- Job: ballast that technicians add or remove by hand to level an underwater vehicle, or to make room for payload.
- Each must weigh at least 0.4 kg in sea water.
- Datum: the axis of an M6 bolt hole in the 15 mm floor. Weights go on top of the floor or under it, one to a bolt.
- Room along the vehicle: bolts stand 68 apart in a row.
- Room across: a floor window or a side plate begins 22 from the axis.
- Room in height: 45 under the floor, nut included.
- The bolts are M6 × 50, with one washer against the floor.
- Environment: sea water, left wet for weeks; handled with bare hands.
- Needed: 135 a year.

Lead would be smaller, but it is soft and needs a coating that chips in handling. Plain steel rusts. I take 316 flat bar, sawn to length, with one drilled hole.

The stations set the plan: 65 long leaves 3 mm between neighbours in a row, and 40 wide leaves 2 mm to the window or side plate. At 25 thick the volume, less the hole, is 64 cm³. In sea water that weighs 64 × (8.0 − 1.025) = 446 g.

The thickness also suits the bolt. Floor, weight and washer make 41.6 mm, which leaves 8.4 for a lock nut.

The 6.6 hole is central, so the block fits either way round. Tumbling takes the sharp edges off for bare hands, and passivating cleans the sawn faces.

The part in OpenSCAD (millimetres):

```openscad
// Trim weight.

$fn = 96;

eps = 0.01;

clear_6 = 6.6;  // clearance hole for M6

weight = [65, 40, 25];

difference() {
    translate([-weight[0] / 2, -weight[1] / 2, -weight[2]])
        cube(weight);

    translate([0, 0, -weight[2] - eps])
        cylinder(d = clear_6, h = weight[2] + 2 * eps);
}
```
